We need the outer skull of a toy tyrannosaur, 200,000 a year. In the folded car it is the bonnet, and its snout is the first thing to hit a wall. Datum: the foot of the skull on the middle plane, in mm; x to the tail, z up.

1. Below sits a link with its flat deck at z 12.3: 17.9 wide from x −20 to 7.9, and 9.2 wide ahead of that to x −24.9. It has screw holes at x −21.5 and −12.5 and a 2.15 locating hole at x 2.5. Its neck hinge, 2.7 in radius about x −4.6, rises to z 16.9, within 8.3 of the middle.
2. On top sits a crest plate up to 20.8 wide, x −26.2 to 5.2, with its underside at z 18.5. Its two bosses, 4.7 across, reach down to the link's screws. A horn keel 4.2 wide runs back from x 5.3, down to z 13.2; its gusset, 3.2 wide, starts at x 0 and reaches down to z 16.5.
3. The jaw's side arms swing inside, out to 11.9 from the middle.
4. When folded, the head lies between walls 16.7 from the middle.
5. The snout's tip takes 15 N from any side, besides the crashes.

A face that is the bumper as well should have no seam to split, so the head is one ABS injection moulding, open below. The mould's cavity forms the crown, and two side cores form the flanks and eyes, which a straight draw couldn't release.

The crest and link do the fastening. The crest's bosses pass through two pillars, 7.6 mm across at the top with 5 mm holes, and the screws pull crest and link together with the head clamped between them. No thread is cut in the head itself. A 2 mm peg at x 2.5 keeps it from turning on the link.

The bed under the crest has a 1.4 mm floor, so its underside is at z 17.1 and just clears the neck hinge. A slot behind it takes the horn's keel. Brows and cheekbones stay inside the 16.7 mm walls. Teeth are cut into the lower rim, where they cost nothing extra.

The part in build123d (millimetres):

```python
"""Head."""

import math
from functools import cache
from build123d import *

WALL = 1.4
DRAFT, RIB_DRAFT = 1, 0.6
FAR = 130  # beyond every piece
BOSS_D = 4.6
TOWER_D = 7.4
PEG_D = 2
HEAD = [
    [(-42.3, 0.6, 18.3), (-42.3, 1.2, 18.2), (-42.3, 1.4, 17.2), (-42.3, 1.5, 12), (-42.3, 1.5, 10.5), (-42.3, 1.5, 9.5), (-42.3, 1.5, 9), (-42.3, 1.5, -8)],
    [(-41.2, 2, 18.9), (-41.2, 5.4, 18.5), (-41.3, 6.3, 17.4), (-41.4, 6.6, 12), (-41.4, 6.8, 10.5), (-41.4, 6.8, 9.3), (-41, 6.5, 8.9), (-41, 6.5, -8)],
    [(-37.5, 2.5, 20.4), (-37.5, 5.8, 19.7), (-37.5, 7.4, 18), (-37, 8.2, 10.6), (-36.8, 8.7, 9), (-36.6, 8.7, 7.3), (-36.6, 8.2, 6.9), (-36.6, 8.2, -8)],
    [(-29, 3, 22.4), (-29, 6.4, 21.8), (-29, 8.4, 19.6), (-30, 9.4, 8.6), (-30, 10.7, 6.8), (-30, 10.6, 4.5), (-30, 10.1, 4.1), (-30, 10.1, -8)],
    [(-22.5, 3, 22.5), (-22.5, 6.9, 21.8), (-22.5, 9.1, 19.4), (-23.5, 10.2, 10.6), (-23, 11.8, 8.4), (-23, 11.6, 4.7), (-23, 11.1, 4.3), (-23, 11.1, -8)],
    [(-17.8, 3, 22.4), (-17.8, 7.5, 21.6), (-17.8, 9.9, 19.3), (-16, 11, 13.6), (-15.2, 12.7, 11.2), (-16, 12.4, 5.6), (-16, 12.3, 5), (-16, 12.3, -8)],
    [(-14.8, 3, 22.3), (-14.8, 8.2, 21.6), (-14.7, 12.2, 17.6), (-12.3, 13.1, 12.8), (-10.6, 13.6, 9.8), (-11, 13.4, 6), (-11, 13.4, 5), (-11, 13.2, -8)],
    [(-13.5, 3, 22.3), (-13.5, 8.5, 21.5), (-13.2, 11.8, 18.3), (-10.8, 12.6, 12.8), (-9.3, 13.7, 9.5), (-9.3, 13.8, 8.2), (-9.3, 13.7, 5), (-9.3, 13.4, -8)],
    [(-1, 3, 21.7), (-1, 9, 21), (-2.5, 13.6, 18), (-3, 14, 10.8), (-1.8, 15.8, 8.7), (1.5, 14.4, 3.8), (1.5, 14.1, 2.5), (1.5, 13.7, -8)],
    [(4.6, 3, 20), (4.6, 9, 19), (3, 14, 16.5), (2.8, 15.2, 14), (4.8, 14.6, 9), (5, 14.2, 3.5), (5, 14.1, 2.5), (5, 13.7, -8)],
    [(9.5, 3, 16.8), (9.5, 8, 16), (9.1, 12.2, 13.8), (9, 13.5, 11), (9, 13.7, 8), (8.6, 13.5, 3.5), (8.6, 13.4, 2.5), (8.6, 13.1, -8)],
    [(13.8, 3, 12), (13.8, 7, 11.2), (13.8, 9.5, 9.8), (13.9, 10.2, 8.5), (13.9, 10.5, 7), (14, 10.6, 3.5), (14, 10.6, 2.5), (14.2, 10.6, -8)],
]
HEAD_BLENDS = [0.8, 2, 4, 3, 0.6, 0.3, 0.4, 0.4, 1, 1.5], [1.5, 0.7, 0.7, 0.8, 0.4, 0.15, 0.15]
HEAD_ROOM = [
    [(-40.1, 3.6, 17.2), (-40.1, 4.3, 16), (-40.4, 4.6, -9)],
    [(-37, 5, 18.6), (-37, 6.1, 17.2), (-36.6, 7.3, -9)],
    [(-29.5, 5.6, 20.5), (-29.5, 7.1, 18.9), (-29.5, 9.7, -9)],
    [(-23, 6, 20.6), (-23, 7.9, 18.8), (-23, 11.2, -9)],
    [(-16, 6.8, 20.4), (-16, 8.9, 18.6), (-16, 12.6, -9)],
    [(-9, 8.5, 20), (-9, 11, 17.5), (-9, 12.7, -9)],
    [(3, 8.5, 18.2), (3, 12.2, 15.6), (3, 12.8, -9)],
    [(8.2, 7.6, 15.2), (8.2, 11.6, 12.9), (8.2, 12.1, -9)],
    [(12.4, 6.6, 10.8), (12.4, 9, 9), (12.7, 9.4, -9)],
]
BROW = [
    [(-19.5, 6, 19), (-19.5, 6.3, 21.4), (-19.4, 7.5, 21), (-19, 9.1, 19.3), (-17, 9.9, 17.6), (-16.5, 9.5, 17), (-16.5, 6, 16.5)],
    [(-15.5, 6, 19), (-15.5, 6.3, 22.7), (-15.5, 9.4, 22.5), (-15, 11.8, 20.6), (-14, 12.9, 18.2), (-13.2, 11.2, 17.2), (-13.2, 6, 16.5)],
    [(-9.3, 6, 19), (-9.3, 6.3, 26.6), (-9.3, 12.8, 26.3), (-8.8, 14.6, 25), (-8.2, 15.6, 23.1), (-7.7, 11.6, 19.2), (-7.7, 6, 16.5)],
    [(3, 6, 17), (3, 6.3, 22.4), (3, 14, 22.1), (2.8, 15.4, 21.2), (2.4, 16, 19.2), (1, 13.2, 16.2), (1, 6, 15)],
    [(7.6, 6, 14), (7.6, 6.3, 15.5), (7.4, 11.8, 14), (7, 13, 12.5), (6.4, 13.9, 9.5), (5.8, 13.2, 9), (5.8, 6, 8.5)],
]
EYE, EYE_TOP = [(-13, 16.7), (-10.8, 13.7), (-7, 14.3), (-4.7, 18.1)], Plane((-13, 15, 12.8), z_dir=(-0.19, 0, 1))
CHEEKBONE, CHEEKBONE_PEAK = [(-9, 13.6, 8.5), (-2.8, 13.6, 11.4), (5.5, 13.6, 9), (1.8, 13.6, 2.6)], (-1, 16.5, 9.2)
SNOUT_RIDGE, TOOTH_GAP = (-41.9, -25), [(1.7, 8.6), (2.7, 6)]  # down the middle of the snout, and between the front teeth
GILLS, GILL_FLOOR = [((-3.5, 13.4), (-1.5, 11.3)), ((-2, 15), (0, 12.9))], 13.3
NOSTRIL, NOSTRIL_TOP = [(-37.4, 17.3), (-35, 15.6), (-33.4, 18)], Plane((-37.4, 17, 7.9), z_dir=(-0.22, 0, 1))
HEAD_RIM = [(-40, 6.6), (-39.2, 7.8), (-38.5, 6.9), (-37.9, 4.5), (-35.2, 3.4), (-34, 5.4), (-33.2, 5.1), (-32.2, 2.6), (-28.8, 2), (-27.7, 3.9), (-27, 3.9), (-26.2, 2.5), (-22.6, 2.8), (-21.6, 4.6), (-16.4, 5.9), (-11.8, 6.5), (-9.6, 5.6), (-8.5, 3.5), (-8.3, -0.6), (-0.4, -3.2), (3.5, -2.8), (7.8, -0.3), (11.5, 1.8), (13, 2.4)]
CREST_PLAN = [(-26.2, 3.9), (-16.5, 5.1), (-9.7, 10.4), (1.7, 10.2), (5.2, 6)]
CREST_SEAT = 18.5
HORN_KEEL = [(5.3, CREST_SEAT), (7, 13.2), (12.5, 13.3), (16.8, 16), (25, 17.3)]
HORN_GUSSET, HORN_GUSSET_Y = [(0, CREST_SEAT), (7, 16.5), (7, CREST_SEAT + 1), (0, CREST_SEAT + 1)], 1.6  # carries the keel on under the crest's plate
HORN_SLOT_X, GUSSET_POCKET_X, GUSSET_POCKET_Y = 4, HORN_GUSSET[0][0] - 0.2, HORN_GUSSET_Y + 0.25  # in the head
LINK_TOP = 12.3
LINK_PEG = 2.5
LINK_SCREWS = [(-21.5, 19), (-12.5, 21.5)]  # x, and the pilot's floor in the crest


def box(x0, x1, y0, y1):
    return [(x0, y0), (x1, y0), (x1, y1), (x0, y1)]


def doubled(half):
    """A whole outline or row from its half on the +y side, which runs from the middle outward."""
    return [(p[0], -p[1], *p[2:]) for p in half[::-1]] + list(half)


def mirrored(half):
    """A whole end view (y, z) from its half on the +y side."""
    return [(-y, z) for y, z in half[::-1]] + list(half)


def grown(outline, by):
    """The outline with every side moved outward."""
    points = [Vector(*p[:2]) for p in outline]
    sense = math.copysign(1, sum(a.cross(b).Z for a, b in zip(points, points[1:] + points[:1])))
    ways = [(b - a).cross(Vector(0, 0, sense)).normalized() for a, b in zip(points, points[1:] + points[:1])]
    return [tuple(p + (m + n) * (by / (1 + m.dot(n))))[:2] for p, m, n in zip(points, ways[-1:] + ways, ways)]


def pad(outline, z0, z1, draft=DRAFT, r=0):
    """A prism along z that has the outline at z0 and narrows toward z1; r rounds its corners."""
    with BuildPart() as part:
        for z, by in ((z0, 0), (z1, -abs(z1 - z0) * math.tan(math.radians(draft)))):
            with BuildSketch(Plane.XY.offset(z)) as section:
                add(Face(Wire.make_polygon(grown(outline, by))))
                if r:
                    fillet(section.vertices(), r)
        loft(ruled=True)
    return part.part.solid()


def plate(profile, y0, y1, root=None, r=0):
    """A side profile (x, z) drawn across from y0 to y1. With root, both flanks lean in from that height."""
    with BuildPart() as part:
        with BuildSketch(Plane.XZ.offset(-y0)) as side:
            add(Face(Wire.make_polygon(profile)))
            if r:
                fillet(side.vertices(), r)
        extrude(amount=y1 - y0, dir=(0, 1, 0))
        if root is not None:
            tip = max((z for _, z in profile), key=lambda z: abs(z - root))
            lean = math.copysign(math.tan(math.radians(RIB_DRAFT)), tip - root)
            split(bisect_by=Plane((0, y0, root), z_dir=(0, 1, -lean)))
            split(bisect_by=Plane((0, y1, root), z_dir=(0, -1, -lean)))
    return part.part.solid()


def peg(at, d, z0, z1, draft=DRAFT):
    """A round boss or hole along z, d across at z0, that narrows toward z1."""
    place, height = Plane((*at, z0), z_dir=(0, 0, z1 - z0)), abs(z1 - z0)
    return Solid.make_cone(d / 2, d / 2 - height * math.tan(math.radians(draft)), height, place) if draft else Solid.make_cylinder(d / 2, height, place)


def below(line, y0=-FAR, y1=FAR):
    """All that lies under a line in the side view."""
    return plate([(-FAR, -FAR), (-FAR, line[0][1]), *line, (FAR, line[-1][1]), (FAR, -FAR)], y0, y1)


def pair(*shapes):
    return [side for shape in shapes for side in (shape, shape.mirror(Plane.XZ))]


def stretches(lines, blends):
    """The straight runs and the blends along a set of polylines, each as the shares that its poles take of the corners."""
    count = len(lines[0])
    steps = [sum(math.dist(line[k], line[k + 1]) for line in lines) / len(lines) for k in range(count - 1)]
    blends, out = [0, *blends, 0], []
    for k, step in enumerate(steps):
        start, end = (min(b / step, 0.5) for b in blends[k : k + 2])
        if start + end > 0.9:
            start = end = 0.5
        if start:
            out.append([last, {k: 1}, {k: 1 - start, k + 1: start}])
        last = {k: end, k + 1: 1 - end}
        if start + end < 1:
            out.append([{k: 1 - start, k + 1: start}, last])
    return out


def flattened(row, axis=0):
    """An end row moved along that axis into one plane."""
    points = [Vector(p) for p in row]
    middle = sum(points, Vector()) / len(points)
    normal = sum(((a - middle).cross(b - middle) for a, b in zip(points, points[1:] + points[:1])), Vector())
    way = Vector(*(k == axis for k in range(3)))
    return [tuple(p - way * ((p - middle).dot(normal) / way.dot(normal))) for p in points]


def faceted(rows, along, across):
    """A body lofted through rows of corners, flat at both ends and between its first and last corners.
    along and across: how far the crease at each inner row and at each inner corner is blended; 0 leaves it sharp, and a large blend gives a flowing curve."""
    rows = [[Vector(p) for p in row] for row in (flattened(rows[0]), *rows[1:-1], flattened(rows[-1]))]
    plain = [[tuple(p) for p in row] for row in rows]
    lengthwise, crosswise = stretches(list(zip(*plain)), along), stretches(plain, across)
    nets = [[[[sum((rows[i][j] * (s * t) for i, s in a.items() for j, t in b.items()), Vector()) for b in cross] for a in run] for cross in crosswise] for run in lengthwise]
    edge = lambda poles: Edge.make_line(*poles) if len(poles) == 2 else Edge.make_bezier(*poles)
    shut = [Edge.make_line(rows[k][0], rows[k][-1]) for k in (0, -1)]
    ends = [Face(Wire([*(edge(net[k]) for net in nets[k]), shut[k]])) for k in (0, -1)]
    base = Face(Wire([*(edge([poles[k] for poles in strip[k]]) for strip in nets for k in (0, -1)), *shut]))
    return Solid(Shell([*(Face.make_bezier_surface(net) for strip in nets for net in strip), *ends, base])).fix()


def crosswise(outline, x0, x1):
    """An end view (y, z) drawn along from x0 to x1."""
    return Plane.YZ * pad(outline, x0, x1, 0)


def stroke(a, b, width):
    side = (Vector(*b) - Vector(*a)).cross(Vector(0, 0, 1)).normalized() * (width / 2)
    return [tuple(Vector(*p) + side * way)[:2] for p, way in ((a, 1), (b, 1), (b, -1), (a, -1))]


@cache
def head_skin():
    along, across = HEAD_BLENDS
    form = faceted([doubled(row) for row in HEAD], along, across[::-1] + across)
    with BuildPart() as skin:
        add([form, pad(box(*SNOUT_RIDGE, -0.5, 0.5), 17, 24) & Pos(0, 0, 0.25) * form])
        add(pair(Solid.make_loft([Wire.make_polygon(CHEEKBONE), Vertex(*CHEEKBONE_PEAK)], ruled=True)))
        add(pair(faceted(BROW, [1, 0.6, 0.6], [0, 0.5, 0.4, 0.4, 0])))
        add(pair(*(Plane.XZ * pad(outline, top.origin.Z - 1.2, 17, 3, 0.3).split(top, Keep.BOTTOM) for outline, top in ((EYE, EYE_TOP), (grown(NOSTRIL, 0.2), NOSTRIL_TOP)))))
        add(pair(*(Plane.XZ * pad(stroke(a, b, 1.1), 15.5, GILL_FLOOR, 2, 0.3) for a, b in GILLS)), mode=Mode.SUBTRACT)
        add([pad(grown(doubled(CREST_PLAN), 0.25), 28, CREST_SEAT), pad(box(HORN_SLOT_X, 18, -2.45, 2.45), 24, HORN_KEEL[1][1] - 0.2)], mode=Mode.SUBTRACT)  # the crest's bed
        add(pad(box(GUSSET_POCKET_X, HORN_SLOT_X + 1, -GUSSET_POCKET_Y, GUSSET_POCKET_Y), CREST_SEAT + 1, CREST_SEAT - WALL), mode=Mode.SUBTRACT)
    return skin.part


@cache
def head_room():
    with BuildPart() as room:
        add(faceted([doubled(row) for row in HEAD_ROOM], [1.5, 4, 3, 2, 2, 2, 1], [1, 0.8, 0.8, 1]))
        add(pad(grown(doubled(CREST_PLAN), WALL + 0.3), 28, CREST_SEAT - WALL), mode=Mode.SUBTRACT)
        add(pad(box(GUSSET_POCKET_X - WALL, HORN_SLOT_X + 0.5, -GUSSET_POCKET_Y - WALL, GUSSET_POCKET_Y + WALL), CREST_SEAT, CREST_SEAT - 2 * WALL), mode=Mode.SUBTRACT)  # the floor of the gusset's pocket
        add([*(peg((x, 0), TOWER_D + 0.2, CREST_SEAT, LINK_TOP) for x, _ in LINK_SCREWS), peg((LINK_PEG, 0), 3.6, CREST_SEAT, LINK_TOP)], mode=Mode.SUBTRACT)
        add(peg((LINK_PEG, 0), PEG_D, LINK_TOP + 1, LINK_TOP - 2, 0), mode=Mode.SUBTRACT)
        add([*(peg((x, 0), BOSS_D + 0.4, LINK_TOP - 1, CREST_SEAT + 0.5, RIB_DRAFT) for x, _ in LINK_SCREWS), below(HEAD_RIM), crosswise(mirrored(TOOTH_GAP), -FAR, HEAD_RIM[1][0])])
    return room.part


skin = head_skin()
room = head_room()
holes = ()

with BuildPart() as part:
    add(skin)
    add(room, mode=Mode.SUBTRACT)
    if holes:
        add(holes, mode=Mode.SUBTRACT)

result = part.part
```
